- Holds a short cross shaft in a robot's wrist, with a mitre gear on its inner end and a spur gear on its outer end.
- Datum: the housing's seat face. Inward lies a 50 mm bore; outward a round recess, 76 mm across and 30 mm deep.
- The seat has four tapped M5 holes on a 61 mm circle, at 80, 150, 210 and 280°.
- Shaft bearings, 15 × 32 × 9 mm: one from 14 to 23 mm inward, one from 19 to 28 mm outward.
- The mitre gear, 48.4 mm across its tips, is fitted and shimmed on the bench and goes in with the shaft.
- The spur gear's 75 mm pitch circle turns 42 mm outward of the datum and sweeps over the recess.
- 21.5 N m peak, 3,000 rpm, in grease.
- 400 a year.

The mitre gear has to be set on the bench, so shaft, bearings and gear must enter the housing as one unit. A turned sleeve does this: the gear's 48.4 mm passes the 50 mm bore ahead of it.

The nose fits that bore with 0.05 mm of play over 22 mm and centres the unit. A 75 mm flange, 28 mm thick, fills the recess and carries the outer bearing, which puts the bearings' middles 42 mm apart. At peak the spur gear pushes with 21.5 / 0.0375 / cos 20° = 610 N, 18.5 mm beyond the outer bearing. That force alone loads the outer bearing with 610 × 60.5 / 42 = 880 N.

Each bearing seats against a shoulder of the 27 mm bore between them. The inner one stands 1 mm proud, so the sleeve stays clear of the mitre gear.

The M5 heads are sunk 6 mm into the flange. C45 can stay unhardened, since nothing runs on it. It is turned, then drilled on the mill.

The model, in FreeCAD:

```python
"""Front cartridge. z = 0 is the nose's inner end and +z points outward; the housing's seat face, the datum, lies at z = 22."""

import math
import FreeCAD as App
import Part
from FreeCAD import Vector

LEAD = 0.5  # on every outer corner
SLIP = 0.05
K5 = 0.011
CLEAR = {3: 3.4, 4: 4.5, 5: 5.5, 6: 6.6, 8: 9, 10: 11, 12: 13.5, 16: 17.5, 20: 22}


def polar(r, angle):
    return r * math.cos(math.radians(angle)), r * math.sin(math.radians(angle))


def ring(r, angles):
    """Spots on a circle, at the angles given."""
    return tuple(polar(r, a) for a in angles)


def spun(profile):
    """Revolves a profile of (radius, height) about the z axis."""
    points = [Vector(r, 0, z) for r, z in profile]
    face = Part.Face(Part.makePolygon(points + points[:1]))
    return face.revolve(Vector(0, 0, 0), Vector(0, 0, 1), 360)


CARTRIDGE_D, CARTRIDGE_NOSE, CARTRIDGE_SCREWS = 75, 50, ring(30.5, (80, 150, 210, 280))
CROSS_SEAT = -60  # the face that it is screwed to, counted negative outward from the mitre gear's apex
MITRE_SEAT = 37
CROSS_BEARINGS = (MITRE_SEAT, 79)
CARTRIDGE_TOP = CROSS_BEARINGS[1] + 9

# Carries a cross shaft in two bearings
length = CARTRIDGE_TOP - MITRE_SEAT - 1
seat = -CROSS_SEAT - MITRE_SEAT - 1
nose_r = (CARTRIDGE_NOSE - SLIP) / 2
body_r = CARTRIDGE_D / 2
bearing_r = (32 - K5) / 2
bore_r = 27 / 2

outside = [
    (nose_r - LEAD, 0),
    (nose_r, LEAD),
    (nose_r, seat),
    (body_r - LEAD, seat),
    (body_r, seat + LEAD),
    (body_r, length - LEAD),
    (body_r - LEAD, length),
]
inside = [
    (bearing_r + LEAD, length),
    (bearing_r, length - LEAD),
    (bearing_r, length - 9),
    (bore_r + LEAD, length - 9),
    (bore_r, length - 9 - LEAD),
    (bore_r, 8 + LEAD),
    (bore_r + LEAD, 8),
    (bearing_r, 8),
    (bearing_r, LEAD),
    (bearing_r + LEAD, 0),
]
part = spun(outside + inside)

# Screw holes and the sinks for their heads
cutters = []
for x, y in CARTRIDGE_SCREWS:
    cutters.append(Part.makeCylinder(9.5 / 2, 6 + 1, Vector(x, y, length - 6)))
    cutters.append(Part.makeCylinder(CLEAR[5] / 2, length - seat + 2, Vector(x, y, seat - 1)))

result = part.cut(cutters)
Part.show(result)
```
